A moulded case circuit breaker has two accessory pockets in its front. They need a removable cover that also retains the yellow test button. Positions are from the centre of the front (x, y up) and from the mounting plate (z).
- It lies on the case at z 59. The case is 78 mm wide, and the recesses of its own screws, which must stay reachable, begin at y ±44.2.
- The handle's surround, 25 × 56.5 mm with 3 mm corners, stands through it from y −28.5 to 28. Beside it a ledge of the case, x ±14 and y −17 to 15, rises to z 61.8.
- Four 2.9 mm pan head screws: x ±12.5, y 33 and x ±35.3, y −38.
- Button: 6.2 mm square at x −17, y −29. A spring presses its 7.8 mm square collar up against the cover at z 62 with 2 N.
- Each pocket has a wire exit in the case's side, y −11 to 8, down to z 39.5. Round it the side is rebated to x ±37.1, from y −13.5 to 10.5 and down to z 50. Close it, but let it be opened for leads.
- No finger may reach live parts. Ambient −35 to 70 °C.
- 200,000 a year.

This cover sees fingers, a 2 N spring and room heat, but no arc, so a flame-retardant thermoplastic will do. PC V0 is tough, and injection moulding forms the windows, bosses and tabs in one shot, which suits 200,000 a year.

It is 77.6 × 86 mm. That keeps it within the case's width and 1.2 mm short of the case screws' recesses, so those screws stay reachable with the cover on.

The face is 2 mm thick, hollowed from behind, with 12.4 mm bosses left round the screws. The heads seat at z 61 on 2 mm of plastic. The window leaves 0.2 mm round the surround's 25 × 56.5 mm foot. The button's hole is 6.6 mm square, smaller than the 7.8 mm collar, so the cover holds the button in.

A stepped tab hangs from each side into the wire exit and shuts it. The fitter cuts it short where leads must pass.

CAD program (FreeCAD, mm):

```python
"""Face cover."""

import math

import FreeCAD as App
import Part
from FreeCAD import Vector

HALF_W = 39
PITCH = 25
DRAFT = 0.5
WALL_X = PITCH / 2
SHOULDER = 59
RIM = 62
FACE = 64
SCREW_HOLE = 3.4
FACE_H, FACE_SEAT, FACE_SCREWS = 43, 61, ((WALL_X, 33), (35.3, -38))
SURROUND_W = 12.5
SURROUND_Y = (-28.5, 28)
WIRE_EXIT = (-11, 8)
EXIT_REBATE = (-13.5, 10.5)
BAY_FLOOR = 39.5
TAB_Z = 50
BUTTON = (-17, -29)
BUTTON_W = 6.2


def outline(corners, z, inset=0):
    """A wire from its corners, counterclockwise and moved in by inset; a third number rounds that corner."""
    ends = []
    for a, b, c in zip(corners[-1:] + corners, corners, corners[1:] + corners):
        p = Vector(b[0], b[1], z)
        u = (p - Vector(a[0], a[1], z)).normalize()
        v = (Vector(c[0], c[1], z) - p).normalize()
        turn = math.atan2(u.x * v.y - u.y * v.x, u.dot(v))
        p = p + (v - u) * (inset / math.sin(turn))
        r = 0
        if b[2:] and b[2] > 0:
            r = b[2] - math.copysign(inset, turn)
        lead = r * abs(math.tan(turn / 2))
        middle = p + (v - u).normalize() * (r / math.cos(turn / 2) - r)
        ends.append((p - u * lead, middle, p + v * lead))
    edges = []
    for (start, middle, end), following in zip(ends, ends[1:] + ends):
        if (end - start).Length > 1e-6:
            edges.append(Part.Arc(start, middle, end).toShape())
        edges.append(Part.makeLine(end, following[0]))
    return Part.Wire(edges)


def rect(x0, x1, y0, y1, r=0):
    return [(x0, y0, r), (x1, y0, r), (x1, y1, r), (x0, y1, r)]


def prism(corners, z0, z1, draft=DRAFT):
    """Extrudes a plan from z0 to z1, narrowing by the draft."""
    inset = abs(z1 - z0) * math.tan(math.radians(draft))
    return Part.makeLoft([outline(corners, z0), outline(corners, z1, inset)], True, True)


def disc(d, centre, z0, z1, draft=DRAFT):
    """A round prism from z0 to z1, narrowing by the draft."""
    height = abs(z1 - z0)
    r = d / 2
    return Part.makeCone(r, r - height * math.tan(math.radians(draft)), height,
                         Vector(centre[0], centre[1], z0), Vector(0, 0, z1 - z0))


def mirror_right_half(shape):
    right = shape.common(Part.makeBox(50, 100, 40, Vector(0, -50, 30)))
    return right.fuse(right.mirror(Vector(0, 0, 0), Vector(1, 0, 0))).removeSplitter()


def face_room():
    """The hollow behind the face cover."""
    room = prism(rect(-35.7, 35.7, -38.7, 30.8, 1), SHOULDER, RIM, 2)
    room = room.fuse(prism(rect(-35.7, 35.7, 26, FACE_H - 2, 1), SHOULDER, RIM - 2, 2)).removeSplitter()
    for p in FACE_SCREWS:
        room = room.cut(disc(12.4, p, RIM, SHOULDER, 2))
    return mirror_right_half(room)


w = HALF_W - 0.2
cover = prism(rect(-w, w, -FACE_H, FACE_H, 3), SHOULDER, RIM, 2)
cover = cover.makeChamfer(0.6, [e for e in cover.Edges if e.CenterOfMass.z > RIM - 0.01])
cover = cover.fuse(prism(rect(-37.9, 37.9, -40.5, 32.7, 2), RIM, FACE, 12)).removeSplitter()
cover = cover.cut(face_room())
cover = cover.cut(prism(rect(-SURROUND_W - 0.2, SURROUND_W + 0.2, SURROUND_Y[0] - 0.2, SURROUND_Y[1] + 0.2, 3), FACE, SHOULDER))
(x0, y0), (x1, y1) = FACE_SCREWS
cover = cover.cut(prism(rect(x0 - 4.9, x0 + 4.9, y0 - 4.9, FACE_H, 4.8), FACE, RIM, 10))
cover = cover.cut(prism(rect(x1 - 4.6, x1 + 10, y1 - 10, y1 + 4.2, 4.2), FACE, RIM, 10))
cover = cover.removeSplitter()
cover = cover.cut(disc(6.6, (x0, y0), RIM, FACE_SEAT, 2))
cover = cover.cut(prism(rect(x1 - 3.3, x1 + 10, y1 - 3.3, y1 + 3.3, 3.2), RIM, FACE_SEAT, 2))
for p in FACE_SCREWS:
    cover = cover.cut(disc(SCREW_HOLE, p, FACE_SEAT, SHOULDER))
for middle in (0, PITCH + 1.5):
    for x in (middle - 5.3, middle, middle + 5.3):
        cover = cover.cut(prism(rect(x - 1.5, x + 1.5, FACE_H - 0.8, FACE_H + 1), RIM, SHOULDER, 2))
# Tabs shut the wire exits of the accessory pockets, and are cut short where leads pass
cover = cover.fuse(prism(rect(w - 1.5, w, EXIT_REBATE[0] + 0.2, EXIT_REBATE[1] - 0.2), SHOULDER, TAB_Z + 0.3))
cover = cover.fuse(prism(rect(w - 3, w - 1.3, WIRE_EXIT[0] + 0.2, WIRE_EXIT[1] - 0.2), SHOULDER, BAY_FLOOR + 0.3))
cover = mirror_right_half(cover.removeSplitter())
name_pad = [(-36, 33.4), (-19, 33.4, 1), (-14.6, 37.2, 1), (36.5, 37.2), (36.5, 40.7, 1), (-36, 40.7, 1)]
cover = cover.fuse(prism(name_pad, RIM, RIM + 0.5, 5))
b = BUTTON_W / 2 + 0.2
cover = cover.cut(prism(rect(BUTTON[0] - b, BUTTON[0] + b, BUTTON[1] - b, BUTTON[1] + b, 0.9), FACE, RIM))

result = cover.removeSplitter()
Part.show(result)
```
